While a rotator's motor is being put together, fourteen sprung pistons would jump out of their block until the cam is on, and something has to hold them in against about 40 N each. The pistons' heads, 25 mm across, stand on a 140 mm circle and carry 22 mm balls that must stay free; round them the block has a 172 mm recess with a groove 175 mm across and 2.15 mm wide, which lies just above the heads' highest working position. Fitters should be able to put it in and take it out by hand, and in work nothing may rub on it.

One flat snap ring can hold all fourteen heads at once. Its bore follows from the two circles that it has to pass between: the balls reach out to radius 81 and the heads to 82.5. At 162.6 mm the ring clears the balls by 0.3 mm and still covers the heads' flat tops, inside their chamfers, by 0.7.

The outside is 174.9 mm, to sit loosely in the groove. To pass the 172 mm recess the ring must close by 2.9 mm in diameter, which takes 9.1 mm from its gap. The gap is 12 mm, and it goes between two pistons, which stand 31 mm apart.

Closed that far, the ring has a bore of only 159.7 mm, while the balls reach 162 mm across, so it can't pass them with the heads up against it. The balls are out of its way once the heads stand 4.9 mm below it; 6 mm is safe. There the springs push with about 53 N each, 740 N in all, which is too much for bare hands. So the wish for fitting by hand is not met: a plate 150 mm across must be laid on the balls and held down in a press. On free springs the pistons stand 6.5 mm above their cylinders and can sit 2 mm aside, so the plate comes down slowly, and any piston that catches is nudged into its cylinder with a rod. The plate leaves a slot 11 mm wide to the recess, too narrow for fingers, so the ring is pushed down into its groove with the rod, and drawn out by one end with a hook. When the ring is out, the plate is let up slowly, as nothing else holds the pistons.

The ring is laser-cut from 2 mm hard spring strip, so it needs no tool and no heat treatment, and it is tumbled to take the burr off.

CAD program (OpenSCAD, mm):

```openscad
// Piston retainer. A snap ring that keeps the pistons in their cylinders against their springs while the cam is off; in work they stop short of it.

$fn = 360;

RETAINER_ID = 162.6;
RETAINER_GROOVE_D = 175;
RETAINER_T = 2;
RETAINER_PLAY = 0.1;
RETAINER_GAP = 12;

module retainer() {
    linear_extrude(RETAINER_T)
        difference() {
            circle(d = RETAINER_GROOVE_D - RETAINER_PLAY);
            circle(d = RETAINER_ID);
            translate([0, -RETAINER_GAP / 2])
                square([RETAINER_GROOVE_D, RETAINER_GAP]);
        }
}

retainer();
```
